- Drives a robot's waist from a servo motor that hangs shaft down.
- All distances run down from the motor's flange face.
- Shaft: 35 mm, from a shoulder at 4 mm to its end at 65 mm, with a 10 mm wide key and an M8 thread in the end.
- Mating gear: module 2, 101 teeth, 20°, 130 mm from the shaft's axis, teeth from 44 to 66 mm.
- The motor goes in with the pinion on it, through a 114 mm hole.
- 87 N m peak in both directions, up to 2,070 rpm, greased.
- 150 a year are needed.

At 130 mm and module 2 the pair has 130 teeth, so the pinion gets 29. Its 62 mm tip diameter passes the hole easily.

The peak force is 87 / 0.029 = 3.0 kN, and contact pressure reaches about 820 MPa. Hence 16MnCr5: turned, broached and hobbed while soft, then case hardened and ground in the bore.

The teeth are 25 mm wide, from 41 to 66 mm, and cover the gear's whole 22 mm. Between the keyway's corners and the tooth roots about 5 mm of steel remains.

Above the teeth a plain 50 mm hub runs up to the shaft's shoulder. The whole piece is 62 mm long and ends 1 mm past the shaft, so a washer under the end screw clamps the pinion and not the shaft.

CAD program (build123d, mm):

```python
"""Waist pinion. z = 0 is its lower, toothed end, 66 mm below the motor's flange face, and z points up to the motor."""

import math
from collections import namedtuple
from build123d import *

def polar(radius, degrees):
    return radius * math.cos(math.radians(degrees)), radius * math.sin(math.radians(degrees))


PRESS = 0.02
Motor = namedtuple("Motor", "frame length cap cap_length shaft shaft_length key pilot circle screw flange journal bearing bearing_width end_screw o_ring seal power_plug")
BASE_MOTOR = Motor(180, 250, 90, 40, 35, 65, 10, 114.3, 200, 12, 18, 40, 80, 18, 8, 120, 55, 40)
MODULE = 2
PINION_TEETH = 29
BACKLASH = 0.1
PINION_LONG, PINION_FACE, PINION_HUB = 62, 25, 50


def rounded_off(points):
    """A half section from (r, z) points; a third number breaks that corner by so much."""
    out = []
    for before, point, after in zip(points[-1:] + points[:-1], points, points[1:] + points[:1]):
        here = Vector(point[:2])
        out += [here + (Vector(other[:2]) - here).normalized() * point[2] for other in (before, after)] if len(point) > 2 else [here]
    return [(p.X, p.Y) for p in out]


def half_section(*points):
    return Face(Wire.make_polygon([(r, 0, z) for r, z in rounded_off(list(points))]))


def block(x, y, z, mode=Mode.ADD):
    with Locations((x[0], y[0], z[0])):
        Box(x[1] - x[0], y[1] - y[0], z[1] - z[0], align=Align.MIN, mode=mode)


def keyway_top(shaft, key):
    """The floor of a hub's keyway from its axis, to DIN 6885."""
    return shaft / 2 + (3.3 if key > 6 else 2.8)


def gear_outline(teeth):
    pitch, base = MODULE * teeth / 2, MODULE * teeth / 2 * math.cos(math.radians(20))
    root, tip = pitch - 1.25 * MODULE, pitch + MODULE
    involute = lambda r: math.tan(math.acos(min(base / r, 1))) - math.acos(min(base / r, 1))
    half = lambda r: math.degrees((math.pi * MODULE / 2 - BACKLASH) / (2 * pitch) + involute(pitch) - involute(r))
    flank, edges = (root, (root + tip) / 2, tip), []
    for k in range(teeth):
        mid, step = 360 * k / teeth, 360 / teeth
        rising, falling = [polar(r, mid - half(r)) for r in flank], [polar(r, mid + half(r)) for r in flank[::-1]]
        edges += [Edge.make_three_point_arc(*rising), Edge.make_line(rising[-1], falling[0]), Edge.make_three_point_arc(*falling),
                  Edge.make_line(falling[-1], polar(root, mid + step - half(root)))]
    return Face(Wire(edges))


def waist_pinion_blank():
    bore, rim = BASE_MOTOR.shaft / 2 + PRESS / 2, MODULE * (PINION_TEETH + 2) / 2
    return half_section((bore, 0, 0.5), (rim, 0), (rim, PINION_FACE), (PINION_HUB / 2, PINION_FACE, 1), (PINION_HUB / 2, PINION_LONG, 1), (bore, PINION_LONG, 0.5))


with BuildPart() as pinion:
    revolve(waist_pinion_blank(), Axis.Z)
    extrude(gear_outline(PINION_TEETH), PINION_LONG, dir=(0, 0, 1), mode=Mode.INTERSECT)
    block((0, keyway_top(BASE_MOTOR.shaft, BASE_MOTOR.key)), (-BASE_MOTOR.key / 2, BASE_MOTOR.key / 2), (0, PINION_LONG), Mode.SUBTRACT)

result = pinion.part
```
